Above the claws of the drone's cargo hook sits a weight, which people also grip to guide the hook. Datum: the shoulder of the hook's stem, 26 mm across, on the hook's axis.

From the shoulder an M12 thread rises, between 3 and 15.5 mm. A 3 mm line comes down from above into the stem, which has a 7 mm bore. An oil damper, 8 mm across and 42 mm long, hangs parallel to the axis, 33 mm off it, with its upper end 24 mm above the datum. It must stand exactly over a pin in the claws.

When wound in, the top meets a rubber stop 38 mm wide with a 24 mm slot along its middle, and a switch there senses metal. The empty hook must draw the line out, so give this part at least 0.4 kg. The payload hangs on the stem, not here. It lands on stones. 300 a year.

Since the payload bypasses it, weight and handling decide the shape. A solid disc, 100 mm across and 24 mm high, weighs about 0.46 kg in 6061-T6, and is simply turned from bar. Aluminium is light for a weight, but it gives hands a big, rust-free grip, and the switch senses it.

At 100 mm it also bridges the stop's 24 mm slot with plenty to spare. The rim is rounded by 11 mm above and 9 mm below, for hands and for stones.

The M12 thread is cut from below. Above it the hole narrows to 9 mm, which clears the stem's bore, and the line while it runs straight. When hands tilt the hook, or it lies on stones, the line bends over the hole's upper mouth, where a sharp edge would chafe the line that carries the payload. So that mouth is rounded by 2 mm and polished; the lip there is 2.5 mm high, which leaves 0.5 mm of straight hole under the rounding.

The damper's hole, 8 mm, goes right through, 33 mm off the axis. When the disc sits on the shoulder, its height brings the damper's top flush. A thread stops at no fixed angle, so the disc is screwed on until this hole stands over the pin, and bonded there. That can leave it up to one pitch, 1.75 mm, off the shoulder. The damper keeps its height above the pin, so its top then lies that much below the disc's.

The model, in FreeCAD:

```python
"""Hook disc. z = 0 is its top; the brief's datum, the stem's shoulder, is at z = -24.
It is screwed on until the damper's hole stands over the jaw pin, and bonded so."""

import math

import FreeCAD as App
import Part
from FreeCAD import Vector

DISC_D = 100
DISC_H = 24


def outline(points):
    """A closed outline of square corners; a third number rounds that corner."""
    corners = [Vector(p[0], 0, p[1]) for p in points]
    bends = []
    for i, corner in enumerate(corners):
        r = points[i][2] if len(points[i]) > 2 else 0
        back = (corners[i - 1] - corner).normalize()
        ahead = (corners[(i + 1) % len(corners)] - corner).normalize()
        middle = corner + (back + ahead) * (r * (1 - math.sqrt(0.5)))
        bends.append((r, corner + back * r, middle, corner + ahead * r))
    edges = []
    for i, (r, start, middle, end) in enumerate(bends):
        edges.append(Part.LineSegment(bends[i - 1][3], start).toShape())
        if r:
            edges.append(Part.Arc(start, middle, end).toShape())
    return Part.Face(Part.Wire(edges))


def turn(profile):
    """Revolves a half section of (diameter, station) points."""
    points = [(p[0] / 2, p[1], *p[2:]) for p in profile]
    return outline(points).revolve(Vector(0, 0, 0), Vector(0, 0, 1), 360)


STEM_THREAD = 12
LINE_WAY = 7
MOUTH_R = 2  # polished, for the line bends over it when the hook is tilted
DISC = [(LINE_WAY + 2, 0, MOUTH_R), (DISC_D, 0, 11), (DISC_D, -DISC_H, 9), (STEM_THREAD, -DISC_H), (STEM_THREAD, -2.5), (LINE_WAY + 2, -2.5)]
DASHPOT_Y = 33
DASHPOT_D = 8

disc = turn(DISC)
disc = disc.cut(Part.makeCylinder(DASHPOT_D / 2, DISC_H, Vector(0, -DASHPOT_Y, -DISC_H)))

result = disc
Part.show(result)
```
